This is the plate on which customers' soldering fixtures sit. It rides to and fro on a saddle, and there are two of them side by side in each robot, so 600 a year.

From the saddle's centre, on top of its risers (x right, y back, z up): M4 threads at x = ±83.5, y = ±32. The iron's tip, relative to the saddle, gets no further forward than y = -97. Our own fixture is 180 x 215 mm and must come under the tip over its whole length. It locates on two 6 mm dowels 180 mm apart and is held by two M4 screws 130 mm apart, all on its centre line along y. Other jigs use M4 on a 40 mm grid. A cover lies 4 mm below the plate, with screw heads 1.7 mm high. The next table's centre line is 207 mm away. Load: 5 kg, possibly all at one edge. Flux and solder drops are normal.

The tip's forward limit settles where the plate sits. A fixture 215 mm long needs its centre at least 10.5 mm behind the saddle's, so the plate's centre is 12 mm back.

It is 180 x 200 x 8 mm. From the rear screws to the edge it overhangs 80 mm, and 50 N there bends it FL³/3EI = 0.016 mm. Eight millimetres also gives M4 a full thread and lets the four saddle screws sink 4.2 mm, flush under the fixture.

Tooling plate in 6061-T6 comes flat, so the faces need no milling. The laser cuts the outline; one holding on the mill then makes all holes, which keeps dowels and threads true to each other. There are twenty M4 threads on the 40 mm grid, two more for our fixture, and two 5.98 mm seats that hold the dowels by a press fit. Nothing hangs below the plate.

The model, in OpenSCAD:

```openscad
// Table, drawn about its own centre, which lies 12 mm behind the saddle's; z = 0 is its underside, on the risers.

$fn = 96;
eps = 0.01;

CLEAR = 4.5;  // M4
COUNTERBORE = 8;
SADDLE_W = 176;
RISER_W = 9;
TABLE_W = 180;
TABLE_L = 200;
TABLE_T = 8;
TABLE_BACK = 12;  // the table sits back on its saddle, so that its front edge comes under the tip
TABLE_SCREWS = [for (x = [-1, 1], y = [-1, 1]) [x * (SADDLE_W - RISER_W) / 2, y * 32 - TABLE_BACK]];
TABLE_GRID = [for (x = [-60, -20, 20, 60], y = [-80, -40, 0, 40, 80]) [x, y]];  // M4 on a 40 mm grid
FIXTURE_SCREWS = [[0, -65], [0, 65]];
FIXTURE_DOWELS = [[0, -90], [0, 90]];
DOWEL_SEAT = 5.98;

// Rectangle with round corners that stands on z = 0.
module pad(width, length, height, radius) {
    linear_extrude(height)
        offset(r = radius)
            square([width - 2 * radius, length - 2 * radius], center = true);
}

// Holes go down from the top of the table.
module holes(places, d, depth) {
    for (p = places)
        translate([p[0], p[1], TABLE_T - depth])
            cylinder(d = d, h = depth + eps);
}

module sink(places, d, rim) {
    depth = (rim - d) / 2;
    for (p = places)
        translate([p[0], p[1], TABLE_T - depth])
            cylinder(r1 = d / 2, r2 = rim / 2 + eps, h = depth + eps);
}

// Bores that fit something, with a lead-in.
module seats(places, d, depth) {
    holes(places, d, depth);
    sink(places, d, d + 0.8);
}

module counterbored(places, depth, sunk) {
    holes(places, CLEAR, depth);
    holes(places, COUNTERBORE, sunk);
}

difference() {
    pad(TABLE_W, TABLE_L, TABLE_T, 3);
    counterbored(TABLE_SCREWS, TABLE_T + eps, 4.2);
    holes(concat(TABLE_GRID, FIXTURE_SCREWS), 4, TABLE_T + eps);
    seats(FIXTURE_DOWELS, DOWEL_SEAT, TABLE_T + eps);
}
```
